We need a plate to carry the name of a small industrial robot. It sits on top of the connector box at the back of the robot's base, where people read it from above. The box top is a painted aluminium casting, flat over 43 mm front to back and 114 mm across, with rounded edges beyond that. The print shop needs a plain dark field of at least 28 x 85 mm; the lettering is their job. No holes may be made in the box, because it is sealed against dust and oil mist. People wipe the top and lean on it, so nothing may catch a sleeve. There is no other load. We build 400 robots a year, with one plate on each.

The plate only has to offer a flat dark field and stay on, so I make it a plain blank, 32 x 100 mm. On the 43 x 114 mm flat that leaves about 5 mm or more on every side, clear of the rounded edges. It is bonded over its whole back, since holes in the box are ruled out.

I cut it by laser from 0.8 mm aluminium 5052 and paint it black. Aluminium expands with the casting below, which spares the bond. At 0.8 mm the edge hardly stands up, yet the blank keeps flat while it is deburred and handled. The corners have a 2 mm radius, so a cloth or sleeve doesn't lift them.

CAD program (CadQuery, mm):

```python
"""Name plate."""

import cadquery as cq

NAME_PLATE = (32, 100, 0.8)

result = cq.Workplane("XY").box(*NAME_PLATE, centered=(True, True, False)).edges("|Z").fillet(2)
```
